A saddle runs along a box beam in abrasive dust. Close its ends, and let the same part meet the end bumper.

Datum: the middle line of the beam's top face, with positive toward the guide rail. The saddle's end face runs from -110 to +130 mm and from 54 to 74 mm high. It has M6 threads at -70, +50 and +110 mm, all 64 mm high. The rail's middle is at +69 mm; rail and seat stay within 19 mm to either side and 38 mm of height. A rubber wiper 60 mm wide will be glued round the rail on the inner side. A grease nipple's 6 mm stem comes out over the rail's middle, 47 mm high. On beams with a rack, its cover stands from -77 to -39 mm, 41.5 mm high. Steel flags 5 mm high lie on the beam.

The bumper's 41 mm face strikes 50 mm up, at -15 mm at one end of travel and +16 mm at the other, with up to 20 kN. Yearly need: 160, half of them for beams without a rack.

The bumper decides the thickness. Its face reaches below the saddle's edge, so about 12 kN lands there, on average 11 mm out. Between the two notches 83 mm of plate carries it: 12,000 x 11/(83 x 10²/6) = 95 MPa in 10 mm S355. A 5 mm plate would see about 380 MPa and yield.

The plate covers the saddle's full 240 mm and reaches from 74 mm down to 8 mm above the beam, 3 mm over the flags. Two notches, each 44 mm wide, pass the rail and the rack cover with 3 mm all round the cover and beside the rail's seat. The rail's notch leaves 8 mm on each side for the wiper's glue, and rises to 52 mm, 2 mm over the nipple's stem. Between the notches the plate stays solid, so both bumper positions strike full metal.

On beams without a rack, the cover's notch would leave a hole 44 mm wide and 36.5 mm high in the saddle's end. The 80 plates a year for these beams are therefore cut without that notch, solid from -110 mm to the rail's notch. There the bumper's load meets 157 mm of plate instead of 83 mm, so 10 mm is thick enough for them too. All else is the same on both plates.

The screw holes are 7.5 mm for M6, which lets the plate be centred over the rail. It is laser-cut, tumbled and powder coated; inner and outer corners have 3 mm radii.

The part in OpenSCAD (millimetres):

```openscad
/*
Saddle scrapers for beams with and without a rack, drawn lying flat: x runs from the beam's middle line toward the rail, y up from the beam's top face, z through the plate.
*/

$fn = 96;

PAD = 12;         // heights over the beam's face: rail seat,
PLATE_TOP = 74;   // and back of the moving plate
GUIDE_WIDTH = 28; // ISO 12090-1, size 30
GUIDE_BLOCK_HEIGHT = 42;
DATUM_WIDTH = 5;
MODULE = 2;
FEED = 200;
PINION_RADIUS = FEED / (2 * PI);
RACK = 24;
SCRAPER_THICK = 10;
SCRAPER_HOLE = 7.5;
GUARD_GAP = 8;
NOTCH_GAP = 3;
COVER_HEIGHT = 41.5;
COVER_WEB = -8;
COVER_LIP = 30;
SADDLE_SIDES = [-110, 130];
SADDLE_THICK = PLATE_TOP - PAD - GUIDE_BLOCK_HEIGHT;
SADDLE_SCRAPER_BOLTS = [-70, 50, 110];

PINION_Y = -15;
RAILS = [69];
STOP_TOP = 0;
CORNER_RADIUS = 3;
RACKED = true; // false for beams without a rack, and so without a rack cover

rack_back = PINION_Y - PINION_RADIUS - RACK + MODULE;
rail_notch = GUIDE_WIDTH + 2 * (DATUM_WIDTH + NOTCH_GAP);
eps = 0.01;

module rectangle(xs, ys) {
    translate([xs[0], ys[0]])
        square([xs[1] - xs[0], ys[1] - ys[0]]);
}

// Rounds inner corners, then outer ones
module round_corners(r) {
    offset(r = r) offset(delta = -r)
        offset(r = -r) offset(delta = r)
            children();
}

// Closes the end of a moving plate, carries the rail wipers and meets the bumper,
// with notches over rails and, on a racked beam, the rack cover.
module scraper(sides, bolts, plate_thick, racked = true) {
    half = rail_notch / 2;
    difference() {
        linear_extrude(SCRAPER_THICK)
            round_corners(CORNER_RADIUS)
                difference() {
                    rectangle(sides, [STOP_TOP + GUARD_GAP, PLATE_TOP]);
                    for (rail = RAILS)
                        rectangle([rail - half, rail + half], [0, PLATE_TOP - plate_thick - 2]);
                    if (racked)
                        rectangle([rack_back + COVER_WEB - NOTCH_GAP, rack_back + COVER_LIP + NOTCH_GAP],
                                  [0, COVER_HEIGHT + NOTCH_GAP]);
                }
        for (x = bolts)
            translate([x, PLATE_TOP - plate_thick / 2, -eps])
                cylinder(d = SCRAPER_HOLE, h = SCRAPER_THICK + 2 * eps);
    }
}

scraper(SADDLE_SIDES, SADDLE_SCRAPER_BOLTS, SADDLE_THICK, RACKED);
```
